Four bare conductors of 1.5 mm leave an electrical port inside a vacuum chamber with up to 60 V between them, and one part must keep them apart and off the metal tube around them. The tube's mouth has a recess 16 mm wide and 2.2 mm deep above a 15 mm bore; the conductors stand at 90° to each other on a 9 mm circle, come through straight, and are bent sideways by hand just beyond the mouth. Gas behind the part has to be pumped out through it, it is baked at 250 °C, and 40 a year are made.

It has to insulate, stand the bakeout and give off no gas, so it is alumina, pressed as a plain disc and fired.

The disc is 15.8 mm across and 2 mm thick. That leaves 0.2 mm of play in the recess for firing scatter, and its face lies 0.2 mm below the tube's rim. It rests on the ledge at the 15 mm bore, and the conductors' bends keep it from coming out, so it needs no fastening.

The four conductor holes are 1.8 mm wide: loose enough to thread over all four wires at once, tight enough to hold them on their circle.

Ten more holes of 1 mm let the gas out, eight at 6.2 mm radius and two at 2.2 mm. The outer ones reach 6.7 mm from the centre, so the ledge doesn't cover them, and at least 1.2 mm of ceramic stays between them and the rim or the wire holes.

The model, in build123d:

```python
"""Wire spacer."""

from build123d import *

PIN_CIRCLE = 9
PINS = 4
PIN_START = 45
DISC_D, DISC_T, DISC_WIRE_HOLE, DISC_HOLE, DISC_OUTER_R, DISC_INNER_R = 15.8, 2, 1.8, 1, 6.2, 2.2
UP = (Align.CENTER, Align.CENTER, Align.MIN)

with BuildPart() as disc:
    Cylinder(DISC_D / 2, DISC_T, align=UP)
    with PolarLocations(PIN_CIRCLE / 2, PINS, PIN_START):
        Hole(DISC_WIRE_HOLE / 2)
    with PolarLocations(DISC_OUTER_R, 2 * PINS, PIN_START / 2):
        Hole(DISC_HOLE / 2)
    with PolarLocations(DISC_INNER_R, 2):
        Hole(DISC_HOLE / 2)

result = disc.part
```
